- A disk carrier hangs under the roof of a PC case and slides out to the right. One rail at each end holds it while its screws are out. Both ends use the same part, turned round: 400 a year.
- Zero (mm): roof's underside (z up), middle of the rail (x), carrier's end face (y, towards the carrier).
- Carrier: the upper faces of its feet lie at z -1.2 and its floor's underside at z -32.3. Two M3 screws come down through the roof at y 9.5, x -62 and 19.
- The end face has an air window of 90x14, centre x -12, z -16.1, which must stay open.
- The roof's right edge is stepped down 1.61, and the loosened carrier must pass under it.
- A ribbon cable passes at z -38.8.
- Carrier with disk about 0.95 kg: 0.95 x 9.81 / 2 = 4.7 N on each rail.

Each rail has to catch a loosened carrier and let it out under the roof's stepped edge. A channel folded from laser-cut 1.21 mm DC01 does this. It is spot welded under the roof and powder coated with the case.

- **Upper flange:** 1.21 mm thick, it fills the space between roof and carrier feet, so the screws clamp solid metal.
- **Lip:** its upper face is 0.8 mm below the carrier's floor. The loosened carrier sinks by that much and its feet clear the roof's edge by 0.8 - (1.61 - 1.21) = 0.4 mm. The lip reaches 7.4 mm under the carrier.
- **Web:** 0.4 mm from the carrier's end face, so it guides without binding.
- **Window, 114 x 14 mm:** the carrier's 90 mm window is 12 mm off the middle, to opposite sides at the two ends. Another 24 mm of width leaves it open at both.
- **Four 4 mm holes** at x ±19 and ±62: two serve at each end, and they also pin the rail for welding.

The part in build123d (millimetres):

```python
"""Carrier rail. A channel, open toward +y, that is welded under the top panel at z = 0, pinned through its screw holes. Turned round, it is the rear one"""

from build123d import *

Z = Vector(0, 0, 1)
HEIGHT = 330
T, BEND_R = 1.21, 1.0  # 18 gauge sheet, inside radius
ROOF = HEIGHT - T
COVER_PLAY = 0.4  # between the roof's stepped edge and the case cover's lip, which lies over it: the step is T + COVER_PLAY
SINK_HOLE = 4
CARRIER_SCREWS = [(x, y) for x in (-72, 9) for y in (75.5, 276)]
CARRIER_Y = (66, 285.5)
CARRIER_Z = 296.5
CARRIER_FOOT = 15
RAIL_X, RAIL_L, RAIL_LIP, RAIL_PLAY = -10, 134, 9, 0.4
RAIL_DROP = RAIL_PLAY + COVER_PLAY  # unscrewed, the carrier sinks on to its rails and passes under the joggle
CARRIER_WINDOW = (90, 14, 3)
DISK_AT = (-22, 161)


def wall_y(y):
    """Sketch plane across the case: (x, z), facing the front."""
    return Plane.XZ.offset(-y)


def folded(plane, points, length, t=T, r=BEND_R):
    """Bent sheet: one face runs through the points on plane, and the metal lies to their left."""
    points = [Vector(p) for p in points]
    ways = [(b - a).normalized() for a, b in zip(points, points[1:])]
    lefts = [Z.cross(w) for w in ways]
    others = [p + (a + b) * (t / (1 + a.dot(b))) for p, a, b in zip(points, lefts[:1] + lefts, lefts + lefts[-1:])]
    section = Face(Wire.make_polygon(points + others[::-1]))
    for near, far, a, b in zip(points[1:], others[1:], ways, ways[1:]):
        for corner, radius in zip((near, far), (r + t, r) if a.cross(b).Z > 0 else (r, r + t)):
            section = section.fillet_2d(radius, [section.vertices().sort_by_distance(corner)[0]])
    return Solid.extrude(plane * section, plane.z_dir * length)


web, lip = -RAIL_PLAY - T, CARRIER_Z - RAIL_DROP - T - ROOF
with BuildPart() as rail:
    add(folded(Plane.YZ.offset(-RAIL_L / 2), [(CARRIER_FOOT, 0), (web, 0), (web, lip), (web + RAIL_LIP, lip)], RAIL_L))
    with BuildSketch(wall_y(-RAIL_PLAY)):
        with Locations((0, (CARRIER_Z - ROOF) / 2)):
            RectangleRounded(CARRIER_WINDOW[0] + 2 * (RAIL_X - DISK_AT[0]), *CARRIER_WINDOW[1:])
    extrude(amount=T, mode=Mode.SUBTRACT)
    with Locations(*[(side * (x - RAIL_X), y - CARRIER_Y[0]) for x, y in CARRIER_SCREWS[::2] for side in (-1, 1)]):
        Hole(SINK_HOLE / 2, 2 * T)

result = rail.part
```
